The electronics tray of a small ROV, about 1.5 kg with its battery, slides into a 121 mm hull bore and needs a cross wall at its aft end. From the hull's axis, four M3 studs at x ±45, z ±24 clamp the wall between 6 mm hexagon spacers. A 3 mm deck, lying from z −7 to −4, ends here in two tabs, 14 mm wide at x ±22, and an aluminium strip 54 × 3 mm passes through on the level of the deck's top. Many leads cross above the deck and along both sides; a jerk triples the tray's weight, the place is dry, and 60 walls are made a year.

This is a flat plate with openings, so I cut it by laser from 3 mm ABS sheet in one operation. ABS also insulates, which suits a wall with battery leads beside it.

The disc is 120.2 mm across. It clears the bore by 0.4 mm all round and steadies the tray when the vehicle is jerked.

One large opening, 72 mm wide, runs from just under the deck's top up to z 48. The aluminium strip and most leads go through it. Its sill has two notches, 14.4 mm wide and 3 mm deep, which take the deck's tabs with 0.2 mm of play a side.

Two windows, 13 × 28 mm, let leads pass along the sides. About 4 mm of rim is left outside them, and all windows have rounded corners, so that no crack starts there. Only the notches in the sill have sharp ones. Even if the two tabs took the whole tray in a jerk, 1.5 kg × 9.81 × 3 = 44 N, they would press on 2 × 14 × 3 = 84 mm² with 0.5 MPa, too little to crack ABS. The studs get 3.4 mm holes.

CAD program (CadQuery, mm):

```python
"""Rear bulkhead, drawn flat: the origin is on the hull's axis, y is the brief's z (up), and the thickness runs along z."""

import cadquery as cq

CLEAR = {2: 2.4, 2.5: 2.9, 3: 3.4, 4: 4.5, 5: 5.5, 6: 6.6, 10: 10.2}
HULL_BORE_R = 60.5
FIT = 0.2  # play a side between wall and deck
MASK_R = HULL_BORE_R - 0.4
BULKHEAD_T = 3
RODS = [(x, z) for z in (24, -24) for x in (-45, 45)]
DECK_Z = -7
DECK_T = 3
TAB_X = 22
TAB_W = 14
DECK_TOP = DECK_Z + DECK_T


def rounded_opening(width, height, radius, x, y):
    return (
        cq.Workplane("XY")
        .box(width, height, BULKHEAD_T, centered=(True, True, False))
        .edges("|Z")
        .fillet(radius)
        .translate((x, y, 0))
    )


bulkhead = (
    cq.Workplane("XY")
    .circle(MASK_R)
    .extrude(BULKHEAD_T)
    .pushPoints(RODS)
    .circle(CLEAR[3] / 2)
    .cutBlind(BULKHEAD_T)
)

bulkhead = bulkhead.cut(rounded_opening(72, 46, 14, 0, 25))
# the aluminium strip runs through over the sill
bulkhead = bulkhead.cut(rounded_opening(72, 24, 2, 0, DECK_TOP - FIT + 24 / 2))
for x in (-49, 49):
    bulkhead = bulkhead.cut(rounded_opening(13, 28, 6, x, 0))

tab_slots = (
    cq.Workplane("XY")
    .pushPoints([(x, DECK_Z + DECK_T / 2) for x in (-TAB_X, TAB_X)])
    .rect(TAB_W + 2 * FIT, DECK_T + 2 * FIT)
    .extrude(BULKHEAD_T)
)

result = bulkhead.cut(tab_slots)
```
